Inner half of a robot's right shoe, which houses a wheeled drive. 100,000 a year; painted look.

Coordinates: x to the heel from the ankle axis, h above the floor, z inward from the seam.
- Leg: 5 mm peg at x 0, h 26.5, from z 20 in to 15.5; it swings 10 degrees each way.
- Link: 3 mm thick on the seam, on a 3 mm pin 10 mm long at x −11, h 26.5.
- Motor leads: two, 0.8 mm thick, down through the instep behind the link, at x 5.7 and 0.5 mm to each side of the seam.
- Gearbox: 3.5 mm pegs, 3 mm long, at (−13, 13.5) from z 11.6 and (8, 20) from z 9.2.
- Wheel: 20 mm, axle at (27.5, 10), out to z 15.8.
- Roller: 9 mm, at (−24, 4.5), z 9.4 to 13. Its steel pin has a 2 mm knurled tip, 4.5 mm long, starting at z 13.2.
- Outer half: screw bosses at (−37.6, 7) and (11, 31.4) on the seam, and a 4.6 mm post at (−2.8, 6.4) reaching z 12. Screws 2.3 × 8 mm, from this side.

Loads: 67 N sideways or down, and drops.

The shoe is a clamp: closing its halves holds the drive, and the link on its pin, without further screws. This half is ABS with a 1.8 mm wall, moulded, then sprayed.

Bosses on the inside meet each neighbour. Two sockets take the gearbox pegs, a blind hole keeps the link pin from walking out, and a 5.2 mm bearing takes the ankle peg. The roller's pin is pressed into a boss of its own, so the roller can be fitted before the shoe is closed. Sockets, link hole and ankle bearing have lead-ins, since they close unseen.

Two bosses are cored to suit the 1.8 mm wall. Beyond its hole, which ends at z 5.1, the link pin's boss would be solid and 6.5 mm across, and would sink and hold voids; so a slot 3 mm wide comes in from outside, where the leg covers it, down to z 6.9, and leaves a floor of 1.8 mm. It is open at the top, since a round pocket would run out to a feather edge under the sloping instep. The front gearbox socket goes on to z 18.7, which leaves 2 mm under the sprayed face; if it ended at z 17, like the rear one, it would leave 3.7 mm, and a sink would show.

Three wells take the screws. The third meets the long post under the drive and ties the sole together at mid-length.

The sole is 1.7 mm off the floor, with slots for wheel and roller. The slots run to the seam and lean 3 degrees, so the mould opens without slides. The wheel has 0.5 mm of room all round.

The model, in FreeCAD:

```python
"""Right shoe inner."""

import math
import FreeCAD as App
import Part
from FreeCAD import Vector

ANKLE_Z = 26.5
LINK_AHEAD = 11  # the link's pivots ahead of hip and ankle
DRAFT, PIN_DRAFT, SKIN_DRAFT = 0.7, 0.55, 1.5
SHUT_DRAFT = 3  # the edges of windows, along which cavity and core shut on each other
GROOVE_W = 0.6
GROOVE_DEEP = 0.35
PLAY, GLUE, TIGHT, LEAD_IN = 0.1, 0.05, 0.04, 0.4
FAR = 50
CLEAR_D = 2.5
BOSS_D = 5
WELL_D = 7.4
HEAD_BORE = 4.8
WELL_FLOOR = 1.6
SOLE_Z, SHOE_RIDGE = 1.7, 8.5
SHOE = [(x, SOLE_Z, top, wide, 5, n, SHOE_RIDGE) for x, top, wide, n in (
    (-43, 26.4, 21.2, 2.5), (-11, 29.8, 21, 2.4), (0, 33.6, 20.6, 2.3), (11, 35.6, 20.4, 2.3), (19, 34.2, 20.4, 2.5), (24.5, 32, 20.4, 2.8),
    (42, 31.6, 20.4, 2.8))]
SHOE_START, SHOE_END = (22, 2.5), (13, 3.6)  # the heel, which covers the wheels
LINK_T = 3
LINK_PIVOTS = (4, 3)
RELIEF = 0.35
ANKLE_PEG_D, ANKLE_FACE, ANKLE_PEG_END = 5, 20, 15.5
SHOE_WALL, INSTEP_SLOT, WHEEL_SLOT_L = 1.8, (-15, 6.6), 16.4
SHOE_SCREWS, SHOE_TIE, SHOE_TIE_Z = ((-37.6, 7), (11, 31.4)), (-2.8, 6.4), -12
TOE_LINE, VAMP_LINE = ((-45, 12.6), (-36, 14.4), (-28, 18.2), (-22, 23), (-19, 28)), ((-29.4, 17.4), (-16, 17.2))
TOE_BUMPER = ((0, 6.1), (13.6, 5.8), (15.2, 3.2), (0, 2.9))
WELT_PAD = ((-30, 4.6), (-28.4, 8.4), (-15.6, 8.4), (-14, 4.6))
MODULE = 0.5
PIN_D = 2
MESH_IN = 0.05  # the pins stand closer by this, since the load parts the gears by the play of their bores; the axle stands further off, since the floor lifts it
PINION_TEETH = 10
GEAR_TEETH = 30
OUTPUT_TEETH = 27
TYRE_D = 20
WHEEL_W = 5.5
WHEEL_FROM = 10.3
MOTOR_AT = (-7, 13.5)


def step_from(at, reach, angle):
    return (at[0] + reach * math.cos(math.radians(angle)), at[1] + reach * math.sin(math.radians(angle)))


STAGE, LAST_STAGE = MODULE * (PINION_TEETH + GEAR_TEETH) / 2 - MESH_IN, MODULE * (PINION_TEETH + OUTPUT_TEETH) / 2 + MESH_IN
CROWN_AT, TRAIN_ANGLES = step_from(MOTOR_AT, 12.5, 0), [27, 4]
SECOND_AT = step_from(CROWN_AT, STAGE, TRAIN_ANGLES[0])
THIRD_AT = step_from(SECOND_AT, STAGE, TRAIN_ANGLES[1])
TRAIN_ANGLES.append(-math.degrees(math.asin((THIRD_AT[1] - TYRE_D / 2) / LAST_STAGE)))  # the axle lies behind the third gear, since the body leans back in its play
AXLE_AT = step_from(THIRD_AT, LAST_STAGE, TRAIN_ANGLES[2])
BOX_PEGS = ((-13, 13.5, 11.6), (8, 20, 9.2))
BOX_PEG_D = 3.5
BOX_SEAT_ENDS = (18.7, 17)  # each socket leaves 2 mm under the sprayed face
LINK_CORE_W = 3
ROLLER_AT, ROLLER_D, ROLLER_FROM, ROLLER_W, LINK_PIN_L = (-24, 4.5), 9, 9.4, 3.6, 10
ROLLER_PIN_TIP_L = 4.5
ROLLER_SEAT = ROLLER_FROM + ROLLER_W + 2 * PLAY


def closed(row, depth, power):
    """Rows that close the end of a form over depth: power 2 is a dome, more is squarer."""
    x, y0, y1, high, n0, n1, ridge = row
    rows = []
    for f in (0.12, 0.2, 0.3, 0.4, 0.5, 0.6, 0.7, 0.8, 0.87, 0.93, 0.97, 0.99, 1):
        reach = depth * (0.96 * (1 - (1 - f ** power) ** (1 / power)) + 0.04 * f)
        rows.append((x + reach, ridge + (y0 - ridge) * f ** (n1 / n0), ridge + (y1 - ridge) * f, high * f, n0, n1, ridge))
    return rows


def even():
    """The form's rows at even steps, on curves that pass through the given ones and never overshoot them."""
    rows = closed(SHOE[0], *SHOE_START) + SHOE[1:-1] + closed(SHOE[-1], -SHOE_END[0], SHOE_END[1])[::-1]
    steps = [math.hypot(b[0] - a[0], max(abs(v - u) for u, v in zip(a[1:4], b[1:4]))) for a, b in zip(rows, rows[1:])]
    rates = [[(v - u) / h for u, v in zip(a, b)] for a, b, h in zip(rows, rows[1:], steps)]
    slopes = [rates[0], *([2 * p * q / (p + q) if p * q > 0 else 0 for p, q in zip(a, b)] for a, b in zip(rates, rates[1:])), rates[-1]]
    out, count = [], min(max(round(sum(steps) / 2.4), 14), 40)
    for i in range(count):
        s, k = i * sum(steps) / (count - 1), 0
        while k < len(steps) - 1 and s > steps[k]:
            s, k = s - steps[k], k + 1
        t, h = s / steps[k], steps[k]
        out.append([(1 + 2 * t) * (1 - t) ** 2 * a + t * (1 - t) ** 2 * h * p + t * t * (3 - 2 * t) * b + t * t * (t - 1) * h * q
                    for a, b, p, q in zip(rows[k], rows[k + 1], slopes[k], slopes[k + 1])])
    return out


def arch(x, y0, y1, high, n0, n1, ridge, slope, count=8):
    """Points over one row from parting to parting, closer where it bends; both flanks lean in by slope, the draft."""
    flanks = []
    for edge, n in ((y0, n0), (y1, n1)):
        lean = math.copysign(min(slope * high, 0.4 * abs(edge - ridge)), edge - ridge)
        turns = [(1 - math.cos(k * math.pi / 200)) * math.pi / 4 for k in range(201)]
        fine = [(ridge + (edge - ridge - lean * math.sin(t) ** (2 / n)) * abs(math.cos(t)) ** (2 / n), high * math.sin(t) ** (2 / n)) for t in turns]
        run = [0]
        for a, b in zip(fine, fine[1:]):
            run.append(run[-1] + math.dist(a, b))
        run = [s / run[-1] * 0.65 + t / turns[-1] * 0.35 for s, t in zip(run, turns)]
        flank = []
        for k in range(count):
            s = k / count
            i = max(j for j, r in enumerate(run) if r <= s)
            part = (s - run[i]) / (run[i + 1] - run[i])
            y, z = (a + (b - a) * part for a, b in zip(fine[i], fine[i + 1]))
            flank.append(Vector(x, y, z))
        flanks.append(flank)
    return [*flanks[0], Vector(x, ridge, high), *flanks[1][::-1]]


def net():
    """Points on the outside of a form, with the way inward at each, and the lean of each row at the parting."""
    rows = even()

    def near(items, k):
        return items[max(k - 1, 0)], items[min(k + 1, len(items) - 1)]

    leans = []
    for k in range(len(rows)):
        a, b = near(rows, k)
        leans.append(math.tan(math.radians(SKIN_DRAFT)) * min(math.hypot(1, max(abs(b[1] - a[1]), abs(b[2] - a[2])) / (b[0] - a[0])), 4))
    points = [arch(*row, lean) for row, lean in zip(rows, leans)]
    inward = []
    for k, row in enumerate(points):
        across = [Vector(0, leans[k], 1)]
        for a, b, c in zip(row, row[1:], row[2:]):
            across.append((b - a).normalize() * (c - b).Length + (c - b).normalize() * (b - a).Length)
        across.append(Vector(0, leans[k], -1))
        inward.append([way.cross(b - a).normalize() for way, a, b in zip(across, *near(points, k))])
    return points, inward, leans


def spline(points, start, end):
    """The smooth curve through points one unit of parameter apart, with the given derivatives at its ends."""
    last = len(points) - 1
    slopes, ratios = [start], [0.0]
    for a, b in zip(points, points[2:]):
        ratios.append(1 / (4 - ratios[-1]))
        slopes.append(((b - a) * 3 - slopes[-1]) * ratios[-1])
    slopes.append(end)
    for k in range(last - 1, 0, -1):
        slopes[k] = slopes[k] - slopes[k + 1] * ratios[k]
    poles = [points[0], points[0] + start * (1 / 3)]
    for k in range(1, last):
        poles.append((points[k] + slopes[k] * (1 / 3)) * 2 - (points[k + 1] - slopes[k + 1] * (1 / 3)))
    poles += [points[-1] - end * (1 / 3), points[-1]]
    curve = Part.BSplineCurve()
    curve.buildFromPolesMultsKnots(poles, [4] + [1] * (last - 1) + [4], [float(k) for k in range(last + 1)], False, 3)
    return curve.toShape()


def body(inset=0.0, side=1):
    """The half of a form on one side of its parting, as a smooth solid whose surface lies inset below the outside."""
    points, inward, leans = net()

    def place(p):
        return Vector(p.x, p.y, side * p.z)

    arches = []
    for k, (row, ways, lean) in enumerate(zip(points, inward, leans)):
        moved = [p + way * inset for p, way in zip(row, ways)]
        end_x = sum(p.x for p in moved) / len(moved)
        moved = [Vector(end_x if k in (0, len(points) - 1) else p.x, p.y, p.z if q.z else 0) for p, q in zip(moved, row)]
        start, end = Vector(0, lean, 1) * moved[1].z, Vector(0, lean, -1) * moved[-2].z
        arches.append(Part.Wire([spline([place(p) for p in moved], place(start), place(end))]))
    skin = Part.makeLoft(arches, False, False, False, 8).Faces[0]
    rails = [e for e in skin.Edges if abs(e.CenterOfMass.z) < 1e-4]
    caps = [e for e in skin.Edges if abs(e.CenterOfMass.z) >= 1e-4]
    chords = [Part.makeLine(e.Vertexes[0].Point, e.Vertexes[-1].Point) for e in caps]
    faces = [skin, Part.Face(Part.Wire([rails[0], chords[0], rails[1], chords[1]]))]
    faces += [Part.Face(Part.Wire([e, c])) for e, c in zip(caps, chords)]
    shell = Part.makeCompound(faces)
    shell.sewShape()
    return Part.makeSolid(shell)


def both_sides(half):
    """A right half, from the middle out, with its left half."""
    return [*half, *((-p[0], p[1]) for p in half[::-1] if p[0])]


def stroke(line, width, z0, z1):
    """A prism on a band along a line."""
    banks = [[], []]
    last = len(line) - 1
    for k, p in enumerate(line):
        before = (line[k - 1], p) if k else (p, line[1])
        after = (p, line[k + 1]) if k < last else (line[k - 1], p)
        u, v = (Vector(q[1] - o[1], o[0] - q[0], 0).normalize() for o, q in (before, after))
        for bank, way in zip(banks, (1, -1)):
            bank.append(Vector(p[0], p[1], z0) + (u + v) * (way * width / 2 / (1 + u.dot(v))))
    banks[1].reverse()
    edges = []
    for bank, other in (banks, banks[::-1]):
        if len(bank) > 2:
            curve = Part.BSplineCurve()
            curve.interpolate(bank)
            edges.append(curve.toShape())
        else:
            edges.append(Part.makeLine(bank[0], bank[1]))
        edges.append(Part.makeLine(bank[-1], other[0]))
    return Part.Face(Part.Wire(edges)).extrude(Vector(0, 0, z1 - z0))


def prism(points, way):
    """A prism on a polygon."""
    return Part.Face(Part.makePolygon([*points, points[0]])).extrude(way)


def slab(x0, x1, y0, y1, z0, z1, draft=DRAFT):
    """A block on a rectangle at z0 that narrows toward z1 by its draft; a negative draft widens it."""
    shrink = abs(z1 - z0) * math.tan(math.radians(draft))
    (low, a), (high, b) = sorted(((z0, 0), (z1, shrink)))
    wedge = Part.makeWedge(x0 + a, low, a - y1, b - y1, x0 + b, x1 - a, high, -y0 - a, -y0 - b, x1 - b)
    return wedge.rotated(Vector(0, 0, 0), Vector(1, 0, 0), 90)


def post(x, y, d, z0, z1, draft=DRAFT):
    """A round post of diameter d at z0 that narrows toward z1 by its draft."""
    base, way, high = Vector(x, y, z0), Vector(0, 0, z1 - z0), abs(z1 - z0)
    if draft:
        solid = Part.makeCone(d / 2, d / 2 - high * math.tan(math.radians(draft)), high, base, way)
    else:
        solid = Part.makeCylinder(d / 2, high, base, way)
    return solid.rotated(base, Vector(0, 0, 1), math.degrees(math.atan2(0.8, 0.6)))  # keeps the seam off the axes


def mouth(x, y, d, z, side):
    """The lead-in of a hole that begins at z and runs toward side."""
    return post(x, y, d + 2 * (LEAD_IN + PLAY), z - side * PLAY, z + side * (LEAD_IN + PLAY), 45)


def boss(x, y, z0, d=BOSS_D):
    return post(x, y, d, z0, FAR, -DRAFT)


def well(x, y, z0):
    """The bore in which a screw's head goes down to the floor of its well."""
    return boss(x, y, z0 + WELL_FLOOR, HEAD_BORE)


def well_hole(x, y, z0):
    return post(x, y, CLEAR_D, z0 - 0.5, z0 + WELL_FLOOR + 0.5, 0)


def pilot_ring(x, y):
    """The ring on a well that takes the end of the other half's boss."""
    return post(x, y, WELL_D - 0.1, 0, -1, 2).cut(post(x, y, BOSS_D + 1.5 * PLAY, 1, -2, -2))


def groove(lines, start=5.0):
    first, *others = (stroke(line, GROOVE_W, start, FAR) for line in lines)
    return first.fuse(others).cut(body(GROOVE_DEEP))


def shoe_openings():
    """Slots in the sole for wheels and rollers, and in the instep for link and leads."""
    wheel_to = WHEEL_FROM + WHEEL_W + 0.5
    slots = ((AXLE_AT[0], WHEEL_SLOT_L, wheel_to), (ROLLER_AT[0], ROLLER_D + 0.6, ROLLER_SEAT))
    return [post(*AXLE_AT, TYRE_D + 1, wheel_to, 0, -SHUT_DRAFT),
            *(slab(x - long / 2, x + long / 2, -1, ROLLER_D, deep, 0, -SHUT_DRAFT) for x, long, deep in slots),
            slab(*INSTEP_SLOT, ANKLE_Z - 4, 40, 0, LINK_T / 2 + 2 * PLAY, 0)]


def shoe_wells():
    return [*((x, y, 0) for x, y in SHOE_SCREWS), (*SHOE_TIE, -SHOE_TIE_Z)]


def ankle_hole():
    return post(0, ANKLE_Z, ANKLE_PEG_D + 2 * PLAY, ANKLE_FACE, 0)


def link_core():
    """The slot that cores the link pin's boss from outside, open at the top so that it leaves no feather edge."""
    half, radius = LINK_CORE_W / 2, 1
    x0, x1 = -LINK_AHEAD - half + radius, half - LINK_AHEAD - radius
    y0, y1 = ANKLE_Z - half + radius, 40 - radius
    z0 = LINK_PIN_L / 2 + PLAY + SHOE_WALL
    wires = []
    for z, r in ((z0, radius), (FAR, radius + (FAR - z0) * math.tan(math.radians(DRAFT)))):
        arcs = [Part.makeCircle(r, Vector(x, y, z), Vector(0, 0, 1), turn, turn + 90)
                for x, y, turn in ((x1, y1, 0), (x0, y1, 90), (x0, y0, 180), (x1, y0, 270))]
        edges = []
        for a, b in zip(arcs, arcs[1:] + arcs[:1]):
            edges += [a, Part.makeLine(a.valueAt(a.LastParameter), b.valueAt(b.FirstParameter))]
        wires.append(Part.Wire(edges))
    return Part.makeLoft(wires, True, True)


def shoe_half():
    pin_d, seat_d = LINK_PIVOTS[1], BOX_PEG_D + 1.3 * PLAY
    inside = [boss(-LINK_AHEAD, ANKLE_Z, 0, pin_d + 3.4), boss(*ROLLER_AT, ROLLER_SEAT - 0.2, BOSS_D - 0.2),
              boss(0, ANKLE_Z, ANKLE_PEG_END - 3, ANKLE_PEG_D + 3),
              *(boss(x, y, z, BOX_PEG_D + 2.8) for x, y, z in BOX_PEGS)]
    inside += [boss(x, y, z, WELL_D) for x, y, z in shoe_wells()]

    shoe = body()
    shoe = shoe.fuse(post(0, ANKLE_Z, ANKLE_PEG_D + 3.4, ANKLE_FACE - 2 * PLAY, 9, -DRAFT)).removeSplitter()
    relief = body(-RELIEF)
    bumper = prism([Vector(-FAR, y, z) for z, y in both_sides(TOE_BUMPER)], Vector(FAR - 32, 0, 0))
    pad = prism([Vector(x, y, 10) for x, y in WELT_PAD], Vector(0, 0, 20))
    shoe = shoe.fuse([bumper.common(relief), pad.common(relief)]).removeSplitter()
    shoe = shoe.cut(groove((TOE_LINE, VAMP_LINE), -1))
    shoe = shoe.cut(body(SHOE_WALL).cut(inside))
    shoe = shoe.cut(shoe_openings()).removeSplitter()
    shoe = shoe.cut([
        ankle_hole(),
        post(*ROLLER_AT, PIN_D + TIGHT, ROLLER_SEAT, ROLLER_SEAT + ROLLER_PIN_TIP_L + 0.5, PIN_DRAFT),
        post(-LINK_AHEAD, ANKLE_Z, pin_d + GLUE, 0, LINK_PIN_L / 2 + PLAY, 0),
        *(post(x, y, seat_d, z - 1, end) for (x, y, z), end in zip(BOX_PEGS, BOX_SEAT_ENDS))])
    shoe = shoe.cut([
        mouth(0, ANKLE_Z, ANKLE_PEG_D + 2 * PLAY, ANKLE_FACE - 2 * PLAY, -1),
        mouth(-LINK_AHEAD, ANKLE_Z, pin_d, LINK_T / 2 + 2 * PLAY, 1),
        *(mouth(x, y, seat_d, z, 1) for x, y, z in BOX_PEGS)])
    lining = body(SHOE_WALL + 0.2, -1)
    shoe = shoe.fuse([pilot_ring(x, y).common(lining) for x, y in SHOE_SCREWS]).removeSplitter()
    shoe = shoe.cut([bore(x, y, z) for x, y, z in shoe_wells() for bore in (well, well_hole)])
    return shoe.cut(link_core()).removeSplitter()


result = shoe_half()
Part.show(result)
```
